A mower's cutting deck, about 62 kg with its motors, hangs from four swinging arms. Each arm ends at a pivot that must be fixed to the deck.

- The deck's top is 3 mm weldable steel sheet. The pivot's axis lies 142 mm above it, parallel to it and across the machine.
- The arm swings on the inboard side of this piece. Its bush turns on a sleeve 11.95 mm in diameter and 12 mm long, which an M8 bolt clamps endwise against this piece.
- The deck's folded side skirt stands 10.5 mm outboard of this piece's outer face.
- Pull from the lift: up to 1900 N at one pivot if the deck jams at that corner.
- Across a 40 degree bank, the deck's side load of 400 N may come on one pivot alone.
- The deck is painted as a whole. The yearly need is 1200.

The side load governs the foot. 400 N at 142 mm bends the foot with 57 N m. A foot 90 mm long in 6 mm plate has a section modulus of 540 mm³, so it sees 105 N/mm², which suits S355.

Toward the pivot the moment fades, so the plate tapers to an eye of 16 mm radius. The long foot also spreads the load over the thin deck sheet, close to the skirt that stiffens it.

Without a rib, that is not enough for the sheet. Over the foot's 90 mm its section modulus is only 135 mm³. The 57 N m puts 211 N/mm² in it if the inboard sheet and the skirt's side share evenly, and 422 N/mm² if the inboard sheet takes it all; mild steel yields at 235. So a rib 40 mm high, 6 mm thick and 150 mm long runs inboard from the middle of the foot, well below the arm, and is welded to the plate and to the deck. The side load's moment then reaches the sheet as two forces of 380 N, 150 mm apart, one of them close to the skirt. At the other, the moment has about 300 mm of sheet to bend, if it spreads at 45 degrees to each side over the rib's length. That is 450 mm³, and 127 N/mm². The rib itself has 1600 mm³ and sees 36 N/mm². As it stands in the middle, the same piece serves both sides of the machine.

The hole is 8.2 mm, close on the M8 bolt, because the bolt places the sleeve. No bearing runs in the plate itself, and the hole needs no reaming. The lift's 1900 N acts along the plate but beside it: the arm's 7 mm bush floats on its sleeve, up to 11.5 mm inboard of the plate's middle. That bends the plate with 22 N m all the way from eye to foot. Across the hole, where 23.8 mm of width are left, the section modulus is 143 mm³, so the eye sees at most 153 N/mm² from bending and 13 from the straight pull. S355 bears that too.

The plate, a flat outline with one hole, and its rib are laser cut from the same 6 mm stock and tumbled to take off the sharp edges before welding and paint.

The part in CadQuery (millimetres):

```python
"""Deck lug with its rib. Drawn upside down: the origin is on the pivot's axis, the foot that stands on the deck is at +y, and inboard is -z."""

import math
import cadquery as cq

PLATE = 6
CUT_LOW, CUT_HIGH, CUT = 20, 180, 150
LIFT_Z = 300
ARM = 200
RAISED = math.degrees(math.asin((CUT - (CUT_HIGH + CUT_LOW) / 2) / ARM))
ARM_Z = LIFT_Z + ARM * math.sin(math.radians(RAISED))
EYE_R = 16
PIVOT_HOLE = 8.2
DECK_DEPTH = 58  # down to the cutting edges
DECK_Z = CUT + DECK_DEPTH
LUG_BASE = 90
LUG_RIB_L, LUG_RIB_H = 150, 40  # spreads the side load's moment over the deck sheet
high = ARM_Z - DECK_Z
base = LUG_BASE
hole = PIVOT_HOLE

eye_x = EYE_R * math.cos(math.radians(12))
eye_y = -EYE_R * math.sin(math.radians(12))

plate = (
    cq.Workplane("XY")
    .moveTo(-eye_x, eye_y)
    .threePointArc((0, -EYE_R), (eye_x, eye_y))
    .lineTo(base / 2, high)
    .lineTo(-base / 2, high)
    .close()
    .moveTo(0, 0)
    .circle(hole / 2)
    .extrude(PLATE)
)

# the rib, welded to the plate's inboard face
rib = (
    cq.Workplane("XY")
    .box(PLATE, LUG_RIB_H, LUG_RIB_L, centered=(True, False, False))
    .translate((0, high - LUG_RIB_H, -LUG_RIB_L))
)

result = plate.union(rib)
```
